Two of these beams join the wheel plates at the ends of a pallet shuttle's lift frame. The wheels hang outside the racks that lift them, which bends each beam with 463 N m over its whole length. y is from the middle, z from the rail with the lift down.

The wheel plates' faces are at y ±412, and their distance must hold within 0.05 mm. End walls stand from y ±369 to ±384; at the bottom of the stroke the beam rests on them at z 102. A 25 mm shaft crosses below at y −225, z 79.6, and electrics reach z 90. A deck bar limits the top to z 153. A motor plate, 15 thick, meets one beam's side at y −112.5. The beam may be 18 mm wide at most. Dry hall. Need: 200 a year, one design for both sides.

Height is what's short, so the beam uses all it can get. Over the end walls only z 102 to 152 is free: 50 × 15 mm gives 74 MPa nominal under 463 N m. Between the walls a belly drops to z 93 for stiffness, and outside them a heel reaches down to 78, which spreads the three M8 screws that come through each wheel plate into the beam's end. The heel's inner corner has a radius of 6, since the bending peaks there. S355 suits the stress and the deflection; aluminium would bend three times as far.

It is laser-cut from 15 mm plate. A shallow arc over the crossing shaft raises the gap from 0.9 to 3.9 mm, and is repeated at the other end. Six slots at mid-height save about 1.5 kg for a tenth of the bending strength.

Held down by two holes near its ends, it is milled to 824 long, then zinc plated.

The part in build123d (millimetres):

```python
"""Tie. Its belly between the end walls stiffens it against the wheels' overhang.

It is drawn lying flat: X is y from the middle, Y is the height z above the rail, and Z runs through the thickness."""

from build123d import *

PLATE_T, BAY = 15, 44  # bearing plates, and the chain bay between two of them
CROSS_BAY_Y = 449
CROSS_MOTOR_Y = -105
PAIR_Y = 225
GUIDE_ROOM = 28
TIE_T = 15
TIE_LOW = 102
TIE_TOP = 152
TIE_HEEL = 78
TIE_BELLY = 93
TIE_RELIEF_R, TIE_RELIEF = 40, 3  # over the lane shaft
TIE_CLAMP = (355, 126)  # a hole near each end holds it down while that is milled
TIE_SCREWS_Z, TIE_MOTOR_Z, TIE_SLOT, TIE_SLOTS_Y = (88, 112, 140), (113, 141), (84, 27), (50, 186, 290)
WALL_T = 15
INNER_PLATE_Y = CROSS_BAY_Y - BAY / 2 - PLATE_T
WALL_OUT = INNER_PLATE_Y - GUIDE_ROOM
WALL_IN = WALL_OUT - WALL_T
RELIEF_R = 6
PITCH = {3: 0.5, 4: 0.7, 5: 0.8, 6: 1, 8: 1.25, 10: 1.5}
CLEAR = {3: 3.4, 4: 4.5, 5: 5.5, 6: 6.6, 8: 9, 10: 11}
HANGING = (Align.CENTER, Align.CENTER, Align.MAX)


def both(points):
    """Points and their mirror images across x = 0."""
    return sorted({(side * p[0], *p[1:]) for p in points for side in (-1, 1)})


def on(z, points, way=1):
    """Places on the face at height z, which looks up or down."""
    return [Location(Plane((*p, z), x_dir=(1, 0, 0), z_dir=(0, 0, way))) for p in points]


def facing(way, points):
    """Places on a face that looks along way."""
    return [Location(Plane(p, z_dir=way)) for p in points]


def drill(places, d, depth=20):
    with Locations(*places):
        Cylinder(d / 2, depth, align=HANGING, mode=Mode.SUBTRACT)


def countersink(places, m, depth=20):
    """For an ISO 10642 screw."""
    drill(places, CLEAR[m], depth)
    with Locations(*places):
        Cone(m / 2, 1.12 * m, 0.62 * m, align=HANGING, mode=Mode.SUBTRACT)


def tap(places, m, depth):
    """A blind thread, drilled three pitches deeper."""
    drill(places, m, depth)
    drill(places, m - PITCH[m], depth + 3 * PITCH[m])


def outline(points, radius=0):
    """The face of a polygon, with its corners rounded."""
    with BuildSketch(mode=Mode.PRIVATE) as shape:
        with BuildLine():
            Polyline(*points, close=True)
        make_face()
        if radius:
            fillet(shape.vertices(), radius)
    face = shape.sketch.face()
    return face if face.normal_at().Z > 0 else -face


def symmetric(half):
    return [*half, *[(-x, y) for x, y in reversed(half)]]


heel = WALL_OUT + RELIEF_R
with BuildPart() as tie:
    with BuildSketch() as plan:
        add(outline(symmetric([(WALL_IN - 25, TIE_BELLY), (WALL_IN - 4, TIE_LOW), (heel, TIE_LOW), (heel, TIE_HEEL), (INNER_PLATE_Y, TIE_HEEL), (INNER_PLATE_Y, TIE_TOP)])))
        for corner in both([(heel, TIE_LOW)]):
            fillet(plan.vertices().sort_by_distance(corner)[0], RELIEF_R)
        with Locations(*both([(y, (TIE_BELLY + TIE_TOP) / 2) for y in TIE_SLOTS_Y])):
            SlotOverall(*TIE_SLOT, mode=Mode.SUBTRACT)
        with Locations(*both([(PAIR_Y, TIE_BELLY + TIE_RELIEF - TIE_RELIEF_R)])):
            Circle(TIE_RELIEF_R, mode=Mode.SUBTRACT)
    extrude(amount=TIE_T)
    countersink(on(0, [(CROSS_MOTOR_Y - PLATE_T / 2, z) for z in TIE_MOTOR_Z], -1), 8)
    drill(on(TIE_T, both([TIE_CLAMP])), CLEAR[6])
    for side in (-1, 1):
        low, *high = facing((side, 0, 0), [(side * INNER_PLATE_Y, z, TIE_T / 2) for z in TIE_SCREWS_Z])
        drill([low], 8, INNER_PLATE_Y - heel)  # tapped through the heel
        tap(high, 8, 22)

result = tie.part
```
